1,200 a year are needed of the piece that carries a ring of magnets on a robot joint's motor shaft and closes their magnetic path. Positions run along the shaft from the joint's output face. The magnet ring, bore 90, outside 94, is glued on at 41.5 to 58.5. The shaft has a ground seat of 39.03 mm from 50 to 61.5, a bore of 33, and a step up to 39.8 at 50. A fixed hub 58 mm across, with the rear ball bearing flush in its end, also reaches 50; the bearing's inner ring is 43.8 across. The brake's hub starts at 63, and its fixed plate at 63.5. Peak torque is 5.3 N m at up to 2,900 rpm. The magnets must not be heated, and the piece must come off again for service.

The magnets lie over the fixed hub while the seat lies behind it, so this has to be a cup. C45 carries the flux, and a cup is plain turning work.

The rim's wall is 4 mm. A 1 mm step behind the magnets sets their place, and 0.06 mm on the diameter is left for adhesive. The web is 10 mm thick.

Heat is ruled out, so I press it on cold. The ground 39 mm bore has 0.03 mm of interference. That gives about 21 MPa, and over 11 mm of length at a friction of 0.12 it holds some 66 N m, against 5.3.

The bore's front end stops on the shaft's step. Round it I mill the face back by 1 mm and leave a nose 43 mm across, so that only the bearing's inner ring can touch. Two M3 threads through the web take a puller.

The part in CadQuery (millimetres):

```python
"""Large yoke."""

import math
import cadquery as cq

BOND = 0.06
LEAD = 0.5  # lead-in chamfer
SPIGOT, WALL_T = 1.5, 3.5
BEARING_W, LAND_W, SPRING_H = 7, 5.5, 2.5  # the frame's land between the bearings holds the oil seal and bears the wave spring
YOKE_NOSE = 1
PULLER_M = 3
END_TURNS = 3.5
WINDING_GAP = 1.5

gear_l = 33
rotor_d = 94
motor_l = 24
shaft_d = 40

hub_d = shaft_d + 12 + 6
yoke_d = rotor_d - 4
yoke_cup_d = max(hub_d + 1, yoke_d - 8)
yoke_bore = shaft_d - 1
yoke_hub_d = yoke_bore + 8

hub_z = gear_l - 5
land_z = hub_z + BEARING_W
spring_z = land_z + LAND_W
yoke_z = spring_z + SPRING_H + BEARING_W
stack_z = gear_l + WALL_T + WINDING_GAP + END_TURNS
stack_end = stack_z + motor_l - 2 * END_TURNS
brake_z = stack_end + END_TURNS + WINDING_GAP + SPIGOT


def broken(corners):
    """The corners (r, z) of a closed profile; one with a third number is cut back by so much."""
    points = []
    for before, corner, after in zip(corners[-1:] + corners[:-1], corners, corners[1:] + corners[:1]):
        r, z, *size = corner
        for other in (before, after) if size else ():
            share = size[0] / math.dist((r, z), other[:2])
            points.append((r + (other[0] - r) * share, z + (other[1] - z) * share))
        if not size:
            points.append((r, z))
    return points


rim, hub, bore, web, end = (yoke_d - BOND) / 2, yoke_hub_d / 2, yoke_bore / 2, stack_end + 2.5, brake_z - 2
yoke_profile = [
    (rim, stack_z, 0.3),
    (rim, stack_end),
    (rim + 1, stack_end),
    (rim + 1, web, 0.3),
    (hub, web),
    (hub, end, LEAD),
    (bore, end, 0.3),
    (bore, yoke_z, 0.1),
    (yoke_cup_d / 2, yoke_z),
    (yoke_cup_d / 2, stack_z, 0.3),
]

yoke = cq.Workplane("XZ").polyline(broken(yoke_profile)).close().revolve(360, (0, 0, 0), (0, 1, 0))

# leaves a nose that bears on the bearing's inner ring only
nose_relief = (
    cq.Workplane("XY", origin=(0, 0, yoke_z))
    .circle(yoke_cup_d / 2)
    .circle(shaft_d / 2 + 1.5)
    .extrude(YOKE_NOSE)
)

puller_holes = (
    cq.Workplane("XY", origin=(0, 0, yoke_z))
    .polarArray((yoke_hub_d + yoke_cup_d) / 4, 90, 360, 2)
    .circle(PULLER_M / 2)
    .extrude(brake_z - yoke_z)
)

result = yoke.cut(nose_relief).cut(puller_holes)
```
